This adapter holds a gripper in a machining centre's 20 h6 toolholder and feeds it; heights count from the gripper's mounting face. The holder's screw presses on an 18.2 mm flat centred at 46.1 mm, and coolant at up to 50 bar enters the shank's tip at 63 mm through a 12 × 1.5 mm strainer and an M8 restrictor 8 mm long, behind which at most 6.5 bar goes to a G1/8 relief valve with a 13 mm washer and to the gripper's port at x −14.9, y −10.3 mm. One gripper takes M4 screws at ±21, ±13.5 mm, with 8 mm sleeves round those at 21, 13.5 and −21, −13.5 mm; another takes three M5 screws at 15°, 135° and 255° and two 4 mm pins at 165° and 345° on a 56.4 mm circle, with its feed 27.3 mm out at 237°. The first one's switch leads rise at x ±29 and y ±17 mm, the other's 31.6 mm out at 195° and 315°; the swing circle is 95 mm, the part must be light, and 400 are needed yearly.

Light weight points to 7075, and nearly everything lies about one axis, so the part is turned and then drilled and notched. The shank is turned to 19.98 mm, and black anodising brings it to the middle of h6. Two grooves take O-rings that seal it in the holder.

The 56.4 mm circle sets the disc at 64 mm; it is 15 mm thick, which leaves 1.9 mm above the valve's G1/8 port. A 6.8 mm bore runs down the shank and is threaded M8 at the top, so the restrictor sits at the inlet and the galleries lie behind it. It lowers the pressure only while coolant flows, so the limit of 6.5 bar hangs on the relief valve: if that sticks shut, the galleries see nearly 50 bar. The main gallery's thinnest wall, 1.1 mm beside a lead hole, then bears some 5 × 3.4 / 1.1 = 15 MPa, which 7075 takes easily, but the gripper is meant for 6.5 bar, so the valve must be tried at each service. Spilling alone proves nothing, as a 0.6 mm bleed through its poppet spills even when it is stuck. With 8 bar of air on the shank's tip, a gauge in place of the M3 plug at x −25, y −17.7 mm must show no more than 6.5 bar; with a stuck valve it shows nearly 8.

The main gallery starts in the valve's port and crosses the disc at 8.2 mm. It ends over an outlet for the second gripper, plugged here. A 2.5 mm cross gallery feeds the first gripper's port.

A flat on the rim seats the valve's washer. Three notches in the rim, of which the wide left one serves both grippers, and two 9.5 mm holes pass the switch leads.

CAD program (CadQuery, mm):

```python
"""Adapter."""

import cadquery as cq
from math import cos, hypot, radians, sin, tan


class Bore:
    """A drilled hole: its full-diameter depth, its thread, and the diameter of the chamfer at its mouth."""

    def __init__(self, d, depth, tap=0, tap_depth=0, mouth=0, flat=False):
        self.d = d
        self.depth = depth
        self.tap = tap
        self.tap_depth = tap_depth
        self.mouth = mouth
        self.flat = flat


def polar(r, angle):
    return r * cos(radians(angle)), r * sin(radians(angle))


def four(x, y):
    return [(x, y), (-x, y), (-x, -y), (x, -y)]


EDGE = 0.3
DRILL_POINT = 118
G18 = 9.728
MOUNT_X = 21
MOUNT_Y = 13.5
MOUNTS = four(MOUNT_X, MOUNT_Y)
SLEEVES = MOUNTS[::2]
SLEEVE_SEAT = Bore(8, 2.5, mouth=8.3, flat=True)
FACE_PORT_SPOTS = [(-14.9, -10.3), (14.9, -10.3)]  # the first gripper's ports, of which only the first is fed
SENSOR_X = 29
DISC_D, DISC_H, ADAPTER_H, DISC_EDGE, RIM_BLEND = 64, 15, 63, 0.7, 0.5
COLLAR_D, COLLAR_Z = 48, 18.5
SHANK_D, SHANK_ROOT_R, TIP_L, TIP_D, TIP_R = 20, 0.8, 4, 19.3, 1.2  # 20 h6, and 18.2 across the flat as in DIN 1835 B
SHANK_UNDER = 0.02  # the anodising adds 0.015, which brings the shank to the middle of h6
FLAT_Y, FLAT_Z, FLAT_L = 8.2, 46.1, 11.5
RING_ZS = [27.3, 56.5]
RING_GROOVE_D = 17.5
RING_GROOVE_W = 2.2
CABLE_NOTCH_W, CUSP_X = 9, -27
SCALLOP_D, SCALLOP_R, SCALLOP_ANGLES = 8.6, 31.6, (195, 315)
PANEL_ANGLE, PANEL_R, PANEL_L, PANEL_H, PANEL_Z, PANEL_CORNER = 275, 30, 21, 10.6, 8.6, 2.6
LEAD_WAYS, LEAD_WAY = [(0, -17), (0, 17)], Bore(9.5, COLLAR_Z, mouth=9.9, flat=True)  # for the magnetic switches and their leads
CENTRIC_R = 28.2  # pattern for a three-jaw gripper
CENTRIC_SCREWS, CENTRIC_TAP = [polar(CENTRIC_R, a) for a in (15, 135, 255)], Bore(4.2, 9.5, 5, 8, 5.1)
CENTRIC_PINS, CENTRIC_PIN = [polar(CENTRIC_R, a) for a in (165, 345)], Bore(4, 6, mouth=4.7)
ADAPTER_TAP = Bore(3.3, 11.7, 4, 10.5, 4.4)
GALLERY_Z, VALVE_ANGLE = 8.2, 57  # the galleries
SPARE_OUTLETS = [polar(27.3, VALVE_ANGLE + 180), polar(26.6, 273)]  # the three-jaw gripper's ports; here too only the first is fed
SPARE_SEAT, SPARE_TAP = Bore(6.4, 0.8, flat=True), Bore(3.3, GALLERY_Z, 4, 6.2)
FEED_BORE = Bore(6.8, 53, 8, 12)
VALVE_FACE_R, VALVE_FACE_W = 30.8, 18
VALVE_PORT, MAIN_GALLERY = Bore(8.8, 8.5, G18, 7), Bore(6.8, 57.5)
GAUGE_AT, GAUGE_WAY = (-25, -17.7), Bore(2.5, 13, 3, 4)
CROSS_GALLERY_AT, CROSS_GALLERY = (-25.5, -9.4), Bore(2.5, 17.2, 3, 4)
PLUG_SEAT_D = 3.2
OUTLET, PORT_RING_SEAT = Bore(2.5, GALLERY_Z + 1), Bore(5, 0.75, flat=True)  # for a 3 x 1 O-ring
STRAINER_SEAT = Bore(12.1, 1.8, mouth=12.7, flat=True)  # in the shank's tip, where it can be brushed clean
UP = (0, 0, 1)
DOWN = (0, 0, -1)
LEFT = (-1, 0, 0)
RIGHT = (1, 0, 0)


def at_z(z, spots):
    return [(x, y, z) for x, y in spots]


def radial(r, angle, z):
    """The plane that looks outward from the shank's axis."""
    return cq.Plane((*polar(r, angle), z), xDir=(*polar(1, angle + 90), 0), normal=(*polar(1, angle), 0))


def drill(body, hole, mouths, along):
    """Cuts the hole at each mouth; a thread is plain, at its major diameter."""
    r, top = hole.d / 2, (hole.tap or hole.d) / 2
    profile = [(0, 0), (hole.mouth / 2, 0), (top, hole.mouth / 2 - top)] if hole.mouth else [(0, 0), (top, 0)]
    if 0 < hole.tap_depth < hole.depth:
        profile += [(top, hole.tap_depth), (r, hole.tap_depth), (r, hole.depth)]
    else:
        profile += [(top, hole.depth)]
    profile += [(0, hole.depth + (0 if hole.flat else r / tan(radians(DRILL_POINT / 2))))]
    tool = cq.Workplane("XZ").polyline(profile).close().revolve(360, (0, 0), (0, 1)).val()
    for mouth in mouths:
        body = body.cut(cq.Workplane(obj=tool.moved(cq.Plane(mouth, normal=along).location)))
    return body


def rim_outline():
    """The disc with the ways for the two sensor leads of either gripper."""
    rim = DISC_D / 2
    notches = (
        cq.Workplane()
        .pushPoints([(DISC_D, 0), (-DISC_D, 0)])
        .slot2D(2 * (DISC_D - SENSOR_X) + CABLE_NOTCH_W, CABLE_NOTCH_W)
        .extrude(ADAPTER_H)
    )
    scallops = (
        cq.Workplane()
        .pushPoints([polar(SCALLOP_R, a) for a in SCALLOP_ANGLES])
        .circle(SCALLOP_D / 2)
        .extrude(ADAPTER_H)
    )
    cusp = (
        cq.Workplane()
        .box(rim, CABLE_NOTCH_W, ADAPTER_H, centered=False)
        .translate((CUSP_X - rim, -CABLE_NOTCH_W, 0))
    )
    return (
        cq.Workplane()
        .circle(rim)
        .extrude(ADAPTER_H)
        .cut(notches)
        .cut(scallops)
        .cut(cusp)
        .edges("|Z")
        .filter(lambda e: hypot(e.Center().x, e.Center().y) > rim - EDGE)
        .fillet(RIM_BLEND)
    )


rim, shank = DISC_D / 2, (SHANK_D - SHANK_UNDER) / 2
half = [
    (0, 0),
    (rim - DISC_EDGE, 0),
    (rim, DISC_EDGE),
    (rim, DISC_H - DISC_EDGE),
    (rim - DISC_EDGE, DISC_H),
    (COLLAR_D / 2, DISC_H),
    (COLLAR_D / 2, COLLAR_Z - DISC_EDGE),
    (COLLAR_D / 2 - DISC_EDGE, COLLAR_Z),
    (shank, COLLAR_Z),
]
for z in RING_ZS:
    low, high = z - RING_GROOVE_W / 2, z + RING_GROOVE_W / 2
    half += [
        (shank, low - EDGE),
        (shank - EDGE, low),
        (RING_GROOVE_D / 2, low),
        (RING_GROOVE_D / 2, high),
        (shank - EDGE, high),
        (shank, high + EDGE),
    ]
half += [(shank, ADAPTER_H - TIP_L), (TIP_D / 2, ADAPTER_H), (0, ADAPTER_H)]

shank_root = cq.selectors.BoxSelector(
    (-SHANK_D, -SHANK_D, COLLAR_Z - EDGE), (SHANK_D, SHANK_D, COLLAR_Z + EDGE), boundingbox=True
)
adapter = (
    cq.Workplane("XZ")
    .polyline(half)
    .close()
    .revolve(360, (0, 0), (0, 1))
    .faces(">Z")
    .edges()
    .fillet(TIP_R)
    .edges(shank_root)
    .fillet(SHANK_ROOT_R)
    .intersect(rim_outline())
)

ramp = shank - FLAT_Y
flat = (
    cq.Workplane("YZ", origin=(0, -FLAT_Y, FLAT_Z))
    .polyline([
        (0, -FLAT_L / 2),
        (0, FLAT_L / 2),
        (-2 * ramp, FLAT_L / 2 + 2 * ramp),
        (-2 * ramp, -FLAT_L / 2 - 2 * ramp),
    ])
    .close()
    .extrude(shank, both=True)
)
adapter = adapter.cut(flat)
adapter = drill(adapter, LEAD_WAY, at_z(0, LEAD_WAYS), UP)
panel = (
    cq.Workplane(radial(PANEL_R, PANEL_ANGLE, PANEL_Z))
    .placeSketch(cq.Sketch().rect(PANEL_L, PANEL_H).vertices().fillet(PANEL_CORNER))
    .extrude(rim)
)
adapter = adapter.cut(panel)

# Mounting face
adapter = drill(adapter, ADAPTER_TAP, at_z(0, MOUNTS), UP)
adapter = drill(adapter, SLEEVE_SEAT, at_z(0, SLEEVES), UP)
adapter = drill(adapter, CENTRIC_TAP, at_z(0, CENTRIC_SCREWS), UP)
adapter = drill(adapter, CENTRIC_PIN, at_z(0, CENTRIC_PINS), UP)

# Distributor
for hole in (FEED_BORE, STRAINER_SEAT):
    adapter = drill(adapter, hole, [(0, 0, ADAPTER_H)], DOWN)
valve_face = radial(VALVE_FACE_R, VALVE_ANGLE, GALLERY_Z)
adapter = adapter.cut(cq.Workplane(valve_face).rect(VALVE_FACE_W, 2 * DISC_H).extrude(rim))
for hole in (VALVE_PORT, MAIN_GALLERY):
    adapter = drill(adapter, hole, [valve_face.origin], valve_face.zDir * -1)
for hole, spot in ((GAUGE_WAY, GAUGE_AT), (CROSS_GALLERY, CROSS_GALLERY_AT)):
    adapter = drill(adapter, hole, [(*spot, GALLERY_Z)], RIGHT)
    adapter = drill(adapter, Bore(PLUG_SEAT_D, rim, flat=True), [(*spot, GALLERY_Z)], LEFT)
adapter = drill(adapter, PORT_RING_SEAT, at_z(0, FACE_PORT_SPOTS), UP)
adapter = drill(adapter, OUTLET, at_z(0, FACE_PORT_SPOTS[:1]), UP)
adapter = drill(adapter, SPARE_SEAT, at_z(0, SPARE_OUTLETS), UP)
adapter = drill(adapter, SPARE_TAP, at_z(0, SPARE_OUTLETS), UP)

result = adapter
```
